Requirements for the small toothed wheel on a sander's motor:
- Shaft: 8.02 mm, standing 73 mm out of the motor's face, 11,500 rpm. The wheel must not slip at 0.55 Nm.
- It drives two HTD 5M belts at once. Heights are from the motor's face.
- Lower belt: 9 mm wide, fixed at 25 to 34 mm.
- Upper belt: 12 mm wide. It travels with a rising spindle, from 46-58 mm to 62-74 mm and back, 59 times a minute, and must slide along the teeth as it runs.
- The upper belt drives a 69-tooth pulley, which must turn at 2,000 rpm.
- Our shop cannot cut gear teeth.
- 20,000 a year.

The speeds fix the teeth: 69 x 2,000 / 11,500 = 12. Because one belt walks along the wheel, the teeth must be parallel and unbroken, without flanges. That makes the part a plain length of one section, which can be sawn from extruded 6061-T6 pulley stock with no tooth cutting.

It is 58 mm long and stands from 20 to 78 mm above the motor's face, so both belts stay on it with 4 mm or more to spare. The 8 mm bore is a press fit on the shaft, and leaves 2.8 mm of metal under the grooves.

A 3 mm cross hole takes a pin as a safeguard against slip. It lies 18 mm from the lower end, at 38 mm above the motor, in the 12 mm band between the two belts, which neither ever touches.

The model, in FreeCAD:

```python
"""Pinion. Its lower end is at z = 0, which is 20 mm above the motor's face."""

import math
import FreeCAD as App
import Part
from FreeCAD import Vector

PITCH = 5
CORD_LINE = 0.57
PINION_TEETH = 12
GROOVE_R, GROOVE_DEPTH, GROOVE_FLARE, TOOTH_R = 1.6, 2.2, 6, 0.45  # the HTD 5M groove and its tip radius
PINION_L = 58
PIN_Z = 18


def polar(radius, angle):
    return radius * math.cos(math.radians(angle)), radius * math.sin(math.radians(angle))


def tip_radius(teeth):
    return teeth * PITCH / 2 / math.pi - CORD_LINE


def toothed(teeth, length):
    """A 5M pulley: round-bottomed grooves with flared flanks, and rounded tips."""
    tip = tip_radius(teeth)
    side = Vector(*polar(GROOVE_R, 90 + GROOVE_FLARE))
    mouth = side + Vector(*polar(2, GROOVE_FLARE))
    lower_side = Vector(side.x, -side.y, 0)
    lower_mouth = Vector(mouth.x, -mouth.y, 0)
    bottom = Part.Arc(side, Vector(-GROOVE_R, 0, 0), lower_side).toShape()
    flanks = Part.makePolygon([lower_side, lower_mouth, mouth, side])
    groove = Part.Face(Part.Wire([bottom] + flanks.Edges)).extrude(Vector(0, 0, length))
    groove = groove.translated(Vector(tip - GROOVE_DEPTH + GROOVE_R, 0, 0))
    grooves = [groove.rotated(Vector(0, 0, 0), Vector(0, 0, 1), i * 360 / teeth) for i in range(teeth)]
    body = Part.makeCylinder(tip, length).cut(grooves)
    corners = [
        e
        for e in body.Edges
        if e.BoundBox.ZLength > length / 2
        and math.hypot(e.CenterOfMass.x, e.CenterOfMass.y) > tip - 0.01
    ]
    return body.makeFillet(TOOTH_R, corners)


def make_pinion():
    bore = Part.makeCylinder(4, PINION_L)
    pin = Part.makeCylinder(1.5, 20, Vector(-10, 0, PIN_Z), Vector(1, 0, 0))
    return toothed(PINION_TEETH, PINION_L).cut(bore).cut(pin)


result = make_pinion()
Part.show(result)
```
